The operating instruments of a three-zone furnace sit in a 520 × 195 mm window of its 1.5 mm front panel. This part carries them. From the window's centre, x to the right and y up, in mm:

- Controllers, cut-out 92 × 92: x −178, −40 and 98, y 30. Their 8 mm high bezels must stay behind the panel's outer face.
- Voltmeter, cut-out 68 × 68: (201, 33).
- Lamp, stop and start under each controller, 22.3 holes: 44 apart, y −59.
- Main switch: (201, −59), shaft hole 10, four M4 screws on a 36 square.
- M4 studs on the panel's back, with 5.5 collars: x −230, 0 and 230, y ±110.5.

The instruments run on mains, so the part needs its own earth point, at (130, −110.5). They weigh about 1.5 kg together, and a button is pressed with 5 N. Forty a year.

To protect the controllers, the fascia is a tray sunk behind the window. It is 10 mm deep. With the panel's own 1.5 mm, its face lies 11.5 mm back, and the 8 mm bezels end 3.5 mm behind the outer face.

It is laser cut from 1.5 mm DC01, folded and powder coated. At 40 a year the many cut-outs do not justify a punching tool. The folded walls stiffen a face that has lost much of its metal; between the controllers 138 − 92 = 46 mm remains.

Laps 22 mm wide above and below bear on the panel's back. Their 5.8 mm holes pass over the studs' 5.5 mm collars, so the laps lie flat. The short ends have no studs, and are plain walls that close the recess but for a 3.2 mm gap at each corner, too narrow for a finger. A 5 mm hole in the lower lap takes the earth stud, out of the operator's sight. Round it, a spot 12 mm across on the lap's back is masked from the powder, so that the earth lug sits on bare steel.

The model, in CadQuery:

```python
"""Fascia. A sunk tray behind the control panel's window, its face on z = 0."""

import cadquery as cq

SIDES = (-1, 1)
SKIN = 1.5
CLEAR = {3: 3.4, 4: 4.5, 5: 5.5, 6: 6.6, 8: 9}
EARTH_STUD = 5
FASCIA_L, FASCIA_H, FASCIA_DEEP, FASCIA_LAP = 520, 195, 10, 22
FASCIA_STUD_Y = FASCIA_H / 2 + 13
FASCIA_STUDS = [(x, j * FASCIA_STUD_Y) for j in SIDES for x in (-230, 0, 230)]
FASCIA_EARTH = (130, -FASCIA_STUD_Y)
STATION_PITCH = 138
STATIONS = [-40 + k * STATION_PITCH for k in (-1, 0, 1)]  # one controller, lamp, stop and start button for each zone
CONTROLLER_CUT = 92
CONTROLLER_UP = 30
METER_CUT = 68
METER_X = 201
METER_UP = 33
BUTTON_HOLE = 22.3
BUTTON_PITCH = 44
BUTTON_UP = -59
SWITCH_HOLES = 36
SWITCH_SHAFT_HOLE = 10


def grid(pitches):
    """The four corners of a hole pattern."""
    return [(i * pitches[0] / 2, j * pitches[1] / 2) for i in SIDES for j in SIDES]


def bent(corners, t):
    """The section of a folded sheet: one face runs through the corners, and the metal lies to its left."""
    points = [cq.Vector(*c) for c in corners]
    ways = [(b - a).normalized() for a, b in zip(points, points[1:])]
    normals = [cq.Vector(-w.y, w.x) for w in (ways[0], *ways, ways[-1])]
    backs = [p + (m + n) * (t / (1 + m.dot(n))) for p, m, n in zip(points, normals, normals[1:])]
    outline = [p.toTuple() for p in (*points, *backs[::-1], points[0])]
    section = cq.Sketch().polygon(outline)
    for face, back, a, b in zip(points[1:], backs[1:], ways, ways[1:]):
        outer, inner = (face, back) if a.cross(b).z > 0 else (back, face)
        for corner, radius in ((inner, t), (outer, 2 * t)):
            nearest = cq.selectors.NearestToPointSelector(corner.toTuple())
            section = section.vertices(nearest).fillet(radius).reset()
    return section


def drill(body, spots, d, depth):
    """Round holes at spots of the XY plane, reaching depth to both sides of it."""
    return body.cut(
        cq.Workplane("XY").workplane(offset=-depth).pushPoints(spots).circle(d / 2).extrude(2 * depth)
    )


y, lap = FASCIA_H / 2, FASCIA_H / 2 + FASCIA_LAP

hat = bent([(lap, FASCIA_DEEP), (y, FASCIA_DEEP), (y, 0), (-y, 0), (-y, FASCIA_DEEP), (-lap, FASCIA_DEEP)], SKIN)
hat_reach = FASCIA_L / 2 - 1.5 * SKIN
fascia = cq.Workplane("YZ").workplane(offset=-hat_reach).placeSketch(hat).extrude(2 * hat_reach)

ends = bent([(FASCIA_L / 2, FASCIA_DEEP), (FASCIA_L / 2, 0), (-FASCIA_L / 2, 0), (-FASCIA_L / 2, FASCIA_DEEP)], SKIN)
ends_reach = y - 1.5 * SKIN
fascia = fascia.union(
    cq.Workplane("XZ").workplane(offset=-ends_reach).placeSketch(ends).extrude(2 * ends_reach)
)

fascia = fascia.cut(
    cq.Workplane("XY")
    .pushPoints([(x, CONTROLLER_UP) for x in STATIONS])
    .rect(CONTROLLER_CUT, CONTROLLER_CUT)
    .extrude(-SKIN)
)
fascia = fascia.cut(
    cq.Workplane("XY").center(METER_X, METER_UP).rect(METER_CUT, METER_CUT).extrude(-SKIN)
)

fascia = drill(fascia, [(x + k * BUTTON_PITCH, BUTTON_UP) for x in STATIONS for k in (-1, 0, 1)], BUTTON_HOLE, SKIN)
fascia = drill(fascia, [(METER_X, BUTTON_UP)], SWITCH_SHAFT_HOLE, SKIN)
fascia = drill(fascia, [(METER_X + u, BUTTON_UP + v) for u, v in grid((SWITCH_HOLES, SWITCH_HOLES))], CLEAR[4], SKIN)
fascia = drill(fascia, FASCIA_STUDS, 5.8, FASCIA_DEEP)  # round the studs' weld collars
fascia = drill(fascia, [FASCIA_EARTH], EARTH_STUD, FASCIA_DEEP)

result = fascia
```
